A connector elbow is screwed to the flat top of a motor housing, and this gasket seals the joint. Coordinates start at the middle of the elbow's foot.

- Recess in the foot: 48 mm square, corner radius 6.5, 0.8 mm deep. The metal rim round it must close fully on the housing.
- Cable opening in the foot: about 40.5 × 26.5 mm, the long side along x, with 10 mm corners.
- Four M4 screws at (±17, ±17).
- Inside the opening an earth washer, 8 mm across, bites into the housing at x = 15.5; rubber must not get under it.
- Splash of oil and coolant, IP65; housing warm in use.
- 3,000 a year.

Oil and coolant point to nitrile rubber. The shape is flat, so it is cut from sheet on a steel-rule die, a cheap tool for 3,000 a year.

The recess fixes the fitted height at 0.8 mm. A 1 mm sheet is therefore squeezed by 20 %, and a soft grade of 40 Shore A keeps the load on the four M4 screws down.

Squeezed rubber needs somewhere to go. The outline is 47 mm square, which leaves 0.5 mm all round inside the recess. The window is 41 mm square with 3 mm corners. Its side stands 20.5 mm from the middle and the earth washer reaches 19.5, so 1 mm lies between them, and about 0.6 mm once the rubber is squeezed. The sealing land is 3 mm all round. The window takes in the screw holes, which need no seal, as the screws' heads sit inside the elbow. With no screws through it, the frame is laid in the recess, and a smear of grease holds it there while the elbow is turned over.

A window cut close round the cable opening, 41 × 26 mm with separate screw holes, keeps the rim from closing. The gasket's long sides are then 10.5 mm wide, and the 0.5 mm outside them is full after about half the squeeze; from there the rubber can only creep inward to the window. With E = 1.5 MPa and a stiffness of 4/3 × E × (1 + S²), where S is 5.25 for the first half and 10.5 for the second, that takes 0.1 × 57 + 0.1 × 222 = 28 MPa. On 890 mm² this is about 25 kN, and four M4 screws of class 8.8 give about 16 kN. The 3 mm frame widens by only 0.4 mm to each side, so it never fills the recess. Its S is 1.5, which takes 0.2 × 6.5 = 1.3 MPa; on 505 mm² that is about 0.7 kN, and the rim closes.

The model, in build123d:

```python
"""Foot gasket."""

from build123d import *

GASKET_T = 1
RECESS_W, RECESS_R = 48, 6.5  # holds the foot's gasket, so that the rim seats on metal
LAND = 3  # narrow enough to bulge freely, so that the screws can close the rim

with BuildPart() as gasket:
    with BuildSketch():
        RectangleRounded(RECESS_W - 1, RECESS_W - 1, RECESS_R - 0.5)
        RectangleRounded(RECESS_W - 1 - 2 * LAND, RECESS_W - 1 - 2 * LAND, RECESS_R - 0.5 - LAND, mode=Mode.SUBTRACT)
    extrude(amount=GASKET_T)

result = gasket.part
```
